- Job: the level arm of a laboratory stand. It carries a clamp ring, in which a mixer hangs upright.
- Datum: the mixer's axis. The ring's rear face is 62 mm behind it and has an M8 x 1.25 thread, 13.5 mm deep, set 10.5 mm to one side.
- The arm slides and turns in a block's 12.1 mm bore. The bore is 25 mm long and centred on the stand's post. An M6 stud presses on the arm there with 670 N, at any point along it.
- At full reach the mixer must hang 229 mm in front of the post, with the bore still filled.
- Load: 26.6 N downward on the mixer's axis. With a sideways push on the mixer's tip, the arm also sees 0.65 N·m of twist, which must not unscrew it.
- The assembler has a 5 mm hexagon key.
- 3,000 are needed a year, for rooms where water and ethanol are spilt.

The reach sets the length: 229 - 62 + 12.5 = 179.5 mm, so I take 180 mm of 12 mm bright bar. Only the ends need turning.

At full reach the lean acts 217 mm from the block. The bar sags by 26.6 x 217³ / (3 x 193,000 x 1,018) = 0.5 mm; aluminium would sag nearly three times as far. Stainless steel also bears the stud's tip better and needs no coating that the block could rub off.

The M8 stud is 12 mm long, 1.5 mm short of the hole's bottom, so the shoulder seats first. A 6.2 mm neck behind the thread lets it seat fully. If that neck took the load alone, it would see 26.6 x 62 / 23.4 = 70 MPa, which 304 carries.

To tighten the stud beyond the twist, I put a 5.1 mm hexagon socket in the free end. Spanner flats would have interrupted the round on which the block slides. The free end has a 1 mm chamfer to enter the bore.

The part in CadQuery (millimetres):

```python
"""Arm. It lies along z: z = 0 is the shoulder, on the ring's rear face 62 mm behind the mixer's axis, and the free end is at z = 180."""

import math

import cadquery as cq

ROD_D = 12
ROD_CHAMFER = 1
ARM_L, ARM_M, ARM_STUD = 180, 8, 12
RELIEF = {19: (16.4, 3), 10: (7.8, 3), 8: (6.2, 2.65)}  # thread reliefs: diameter, width
SOCKET, SOCKET_DEPTH, SOCKET_DRILL, SOCKET_DRILLED = 5.1, 5, 5, 7  # the arm is drawn tight with a 5 mm key


def turned(outline):
    """A solid of revolution about z from (r, z) corners."""
    return cq.Workplane("XZ").polyline(outline).close().revolve(360, (0, 0, 0), (0, 1, 0))


length = ARM_L
thread = ARM_M
stud = ARM_STUD
key_end = ARM_L

r, c, (neck, width) = ROD_D / 2, ROD_CHAMFER, RELIEF[thread]
rod = turned([(0, -stud), (thread / 2 - c, -stud), (thread / 2, c - stud), (thread / 2, -width), (neck / 2, -width),
              (neck / 2, 0), (r, 0), (r, length - c), (r - c, length), (0, length)])
end = cq.Workplane("XY", origin=(0, 0, key_end))
rod = rod.cut(end.polygon(6, SOCKET / math.cos(math.pi / 6)).extrude(-SOCKET_DEPTH))
rod = rod.cut(end.circle(SOCKET_DRILL / 2).extrude(-SOCKET_DRILLED))

result = rod
```
